At each end of a robot's upper arm, sixteen screw heads lie in 7.2 mm holes that open into a groove round the joint housing. The groove is 116.8 mm across its floor and 7.5 mm wide, and begins 2.5 mm behind the housing's mouth; the land in front of it is 118.8 mm across, the skin beyond it 120 mm. The holes must be closed against dust and splashes, yet a technician must reach the screws without tools for the cover, which has to pass over the arm's 120 mm end. Nothing moves at this seam. The yearly need is 1,000.

A closed elastic band does this without any fastener. Silicone stretches easily: from its 112 mm bore to the arm's 120 mm end is only 7.1%. The technician rolls it aside and back.

The bore is 4.8 mm smaller than the groove's floor, so the band sits stretched by 4.3%, hugs the floor and covers all sixteen holes. A bore only 0.6 mm smaller would be too little: over this diameter silicone grows by about 0.03 mm per degree more than the aluminium housing, so some 20 K of warming would take up the whole 0.6 mm, and a moulding tolerance of about 0.7 mm could do so even when cold. Of the 4.8 mm, that tolerance and 60 K of warming together take 2.5 mm, and 2.3 mm is left. The band is moulded 7.7 mm wide, which the stretch draws in to 7.5 mm. It fills the groove's 7.5 mm width, and the two walls keep it from creeping. It is 1.9 mm thick, and the groove is 1.6 mm deep at the skin and 1.0 mm at the land. Once stretched into it, the band stands about 0.3 mm proud of the skin and 0.9 mm proud of the land, enough for a fingertip to start it rolling.

The section is a plain rectangle, since no running gap needs covering here. It is compression moulded as an endless ring, which leaves no glued joint to split.

The model, in build123d, with the band as it is moulded, not yet stretched:

```python
"""Upper arm ring."""

from dataclasses import dataclass
from build123d import *

LEAD = 0.5
HUG = 0.3  # a side, for a ring with a lip
STRETCH = 2.4  # a side, for a plain band: its moulded bore under the groove's floor
SPARE = 0.1  # a side: the width that this stretch draws in


@dataclass(frozen=True)
class Seam:
    """The housing's socket, which takes the arm's spigot. Its radial screws lie in the groove that this ring closes. The socket's mouth is at z = 0, and the groove below it."""

    radius: float
    bore: float
    depth: float
    land: float
    groove: float
    screw: int
    length: int
    count: int
    pin: tuple  # diameter, length, depth in the spigot

    band = property(lambda s: s.land + s.groove)
    row = property(lambda s: s.land + s.groove / 2)
    seat = property(lambda s: s.bore / 2 + s.screw - 0.5)
    tapped = property(lambda s: s.bore / 2 - s.seat + s.length + 3.5)
    pin_foot = property(lambda s: s.bore / 2 - s.pin[2])
    throat = property(lambda s: s.bore / 2 - 4)
    angles = property(lambda s: evenly(s.count))
    keyway = property(lambda s: (s.pin[0] + PIN_PLAY, s.pin_foot + s.pin[1] + s.pin[0] / 2, s.row + s.pin[0] / 2 + LEAD))  # width, outer radius, length


LARGE_SEAM = Seam(radius=60, bore=100, depth=12, land=2.5, groove=7.5, screw=4, length=10, count=16, pin=(5, 8, 4.8))
PIN_PLAY = 0.03
LAND_DROP = 0.6
GROOVE_DROP = 1.6
RING_PROUD = 0.3


def broken(points):
    """The corners of a profile; a third number chamfers that corner."""
    corners = []
    for before, here, after in zip(points[-1:] + points[:-1], points, points[1:] + points[:1]):
        at = Vector(here[:2])
        spots = [at + (Vector(other[:2]) - at).normalized() * here[2] for other in (before, after)] if len(here) > 2 else [at]
        corners += [(p.X, p.Y) for p in spots]
    return corners


def section(outside, inside=()):
    """A half section about z. Both sides are (radius, z), listed upward."""
    with BuildSketch(Plane.XZ) as sketch:
        with BuildLine():
            Polyline(broken([*outside, *reversed(inside)]), close=True)
        make_face()
    return sketch.sketch


def evenly(count):
    return [(k + 0.5) * 360 / count for k in range(count)]


def collar_outside(seam, mouth=0, land=None):
    land, groove = land or seam.radius - LAND_DROP, seam.radius - GROOVE_DROP
    return [(groove, mouth - seam.band), (groove, mouth - seam.land), (land, mouth - seam.land), (land, mouth)]


def ring_profile(seam, lipped):
    """A band in a seam's groove. At a joint it has a lip, which reaches over the land to the running gap."""
    inside = [(r - HUG, z) for r, z in collar_outside(seam)[:2]]
    if lipped:
        return [(seam.radius + RING_PROUD, -seam.band), (seam.radius + RING_PROUD, 0)], inside + collar_outside(seam)[2:]
    # The plain band is drawn as moulded
    inner, low, high = seam.radius - GROOVE_DROP - STRETCH, -seam.band - SPARE, SPARE - seam.land
    outer = inner + GROOVE_DROP + RING_PROUD
    return [(outer, low), (outer, high)], [(inner, low), (inner, high)]


seam = LARGE_SEAM
lipped = False

with BuildPart() as part:
    revolve(section(*ring_profile(seam, lipped)), Axis.Z)

result = part.part
```
